The heated plate of a desktop filament printer carries a removable steel build sheet and spreads the heat beneath it. Datum: centre of the plate's underside, x right, y rear, z up.

- Build sheet: 250 × 235 mm, magnetic, lifted by its front edge with the fingers.
- The sheet has a rear cut-out with its floor at y = 113.5 and half-width 68 mm there. Two 2 mm spring pins must locate it.
- Twelve disc magnets, 12 × 4 mm, hold the sheet and must not stand proud.
- Support: four 8 mm spacers at (±120, ±112.5), with M4 screws from below. Nothing may stand above the top face there.
- A 238 × 205 mm, 300 W heater mat, cut away around the fuse and lug below, is bonded underneath.
- M3 screws from below hold a thermal fuse at (107, 38) and an earth lug at (107, −24).
- Working temperature 120 °C; print mass 2 kg.
- 200 a year.

The plate must spread heat and stay flat on four corner supports. Aluminium 6061-T6 conducts well and mills cleanly from precision plate.

I make it 250 × 235 × 10 mm. As a beam 240 mm long, it bends under a central 20 N print by 20 × 240³ / (48 × 70,000 × 19,600) = 0.004 mm.

Magnet pockets 4.2 mm deep leave 5.8 mm of metal below. They form a 4 × 3 grid at 64 and 88 mm pitch, so the sheet is held all over.

An M4 nut slides into a 3.4 mm slot at each corner. The slot's flat back stops it turning, and the screw ends below the sheet.

A recess in the front edge, 144 mm wide, 10 mm deep and 6 mm high, lets fingers under the sheet. The pins press into 2 mm holes at (±67, 114.5), against the cut-out's floor. The two M3 holes are tapped through.

The part in build123d (millimetres):

```python
"""Hot plate."""

import math
from build123d import *

SIDES = (-1, 1)
CUT = Mode.SUBTRACT
CLEAR = {2: 2.4, 2.5: 2.9, 3: 3.4, 4: 4.5, 5: 5.5}  # ISO 273 medium
BED_W = 250
BED_D = 235
BED_R = 4
PLATE_T = 10
BED_SCREWS = [(a * (BED_W / 2 - 5), b * (BED_D / 2 - 5)) for a in SIDES for b in SIDES]
NUT_SLOT_Z, NUT_SLOT_BACK = (3.8, 7.2), 3.6  # an ISO 4032 M4 nut lies in each corner of the plate, with a flat on the slot's back
FINGER_W, FINGER_D, FINGER_H, FINGER_R = 144, 10, 6, 6  # fingers lift the sheet by its front edge here
SHEET_CUT_D = 4
BED_PIN_D = 2
BED_PINS = [(s * 67, BED_D / 2 - SHEET_CUT_D + 1) for s in SIDES]
MAGNET_D = 12
MAGNET_POCKET = 4.2
MAGNETS = [(x, y) for x in (-96, -32, 32, 96) for y in (-88, 0, 88)]
FUSE_AT = (107, 38)
BED_EARTH_AT = (107, -24)


def rounds(axis, points, d, span, mode=Mode.ADD):
    """Cylinders along an axis over a span; the points give the other two coordinates."""
    k = "XYZ".index(axis)
    with Locations(*[(*p[:k], sum(span) / 2, *p[k:]) for p in points]):
        Cylinder(d / 2, abs(span[1] - span[0]), rotation=((0, 90, 0), (90, 0, 0), (0, 0, 0))[k], mode=mode)


def holes(axis, points, d, span):
    rounds(axis, points, d, span, CUT)


NUT_SLOTS = [Location((x, y), math.degrees(math.atan2(math.copysign(1, y), math.copysign(1, x)))) for x, y in BED_SCREWS]  # x points out through the corner


def finger_recess():
    with BuildSketch(mode=Mode.PRIVATE) as shape:
        with Locations((0, -BED_D / 2)):
            RectangleRounded(FINGER_W, 2 * FINGER_D, FINGER_R)
    return shape.sketch


with BuildPart() as plate:
    with BuildSketch():
        RectangleRounded(BED_W, BED_D, BED_R)
    extrude(amount=PLATE_T)
    extrude(Plane.XY.offset(PLATE_T) * finger_recess(), -FINGER_H, mode=CUT)
    with Locations(*[slot * Pos(-NUT_SLOT_BACK, 0, NUT_SLOT_Z[0]) for slot in NUT_SLOTS]):
        Box(15, 30, NUT_SLOT_Z[1] - NUT_SLOT_Z[0], align=(Align.MIN, Align.CENTER, Align.MIN), mode=CUT)
    holes("Z", BED_SCREWS, CLEAR[4], (0, PLATE_T))
    holes("Z", MAGNETS, MAGNET_D + 0.1, (PLATE_T - MAGNET_POCKET, PLATE_T))
    holes("Z", [FUSE_AT, BED_EARTH_AT], 3, (0, PLATE_T))
    holes("Z", BED_PINS, BED_PIN_D, (0, PLATE_T))

result = plate.part
```
